- Holds a magnetic code ring true on a slow tube, so that a chip can read a robot joint's output angle.
- Ring: 20.5 mm bore, 34.5 mm outside, 1.5 mm thick. Datum: its back face, z = 0, with the chip at z = +1.9.
- Tube: 16.97 mm diameter, with an 18 mm shoulder behind the part, placed to suit it.
- Close behind turns the motor's own code hub, at up to 2,020 rpm. Its web lies at z = −1.9, and its 37 mm bore surrounds the ring. It is set to the same reading plane.
- The motor shaft's end lies at z = −2.2, but does not follow when ring and tube are shifted up to 0.7 mm to set the gap.
- Negligible load; 2,000 a year.

The difficulty is the 2.2 mm behind the ring. Setting may use 0.7 mm of it, and I want 0.3 mm left to the spinning shaft, so the hub's disc can be 1.2 mm thick. That also leaves 0.7 mm to the motor's hub.

I turn it from 6061-T6, which does not disturb the magnetic tracks. The disc backs the ring over its full 34.5 mm, with 1.25 mm of air to the bore around it. A collar 20.46 mm in diameter centres the ring. It is 1.4 mm high, just under the ring's thickness, so nothing stands up toward the chip.

The 17 mm bore fits the tube, and the back rests on its shoulder, which squares the ring. With so little load, glue holds hub to tube and ring to hub; there is no room for a screw.

The part in CadQuery (millimetres):

```python
"""Large output code hub.

z counts from the middle of the joint: the ring's back face, z = 0 in the brief, lies here at z = 42.6.
"""

import cadquery as cq

BOARD = 1.6
CODE_THICK, CODE_SEAT = 1.5, 1.2  # thickness of the ring, and of the hub under it
READER = 0.9
READ_GAP = 0.4

band = 10
out = 92
rigid_width = 14
roller_width, brim, flange, plate = 23, 4, 16, 5
stack, end_turn, coil_lap = 30, 6, 0
tube = 8.5
inner, rim = output_code = (10.25, 17.25)
lower_post = 29

floor = -band / 2 - 1
z_face = -out + floor
z_rigid = z_face + flange
z_roller = z_rigid + rigid_width
z_brim = z_roller + roller_width
z_plate = z_brim + brim
z_shoulder = z_plate + plate
z_stator = z_shoulder + 2
z_stack = z_stator + end_turn
z_stack_end = z_stack + stack
z_coil_end = z_stack_end + end_turn
z_hub = z_coil_end - coil_lap  # the rear coils may reach over the rear bearing's boss
z_web = z_hub + 5
z_brake = z_web + 5
z_carrier = z_brake + lower_post
z_code = z_carrier - BOARD - READER - READ_GAP - CODE_THICK  # underside of the code rings

result = (
    cq.Workplane("XY", origin=(0, 0, z_code - CODE_SEAT))
    .circle(rim)
    .extrude(CODE_SEAT)
    .faces(">Z")
    .workplane()
    .circle(inner - 0.02)
    .extrude(1.4)
    .faces(">Z")
    .edges()
    .chamfer(0.3)
    .faces(">Z")
    .workplane()
    .hole(2 * tube)
)
```
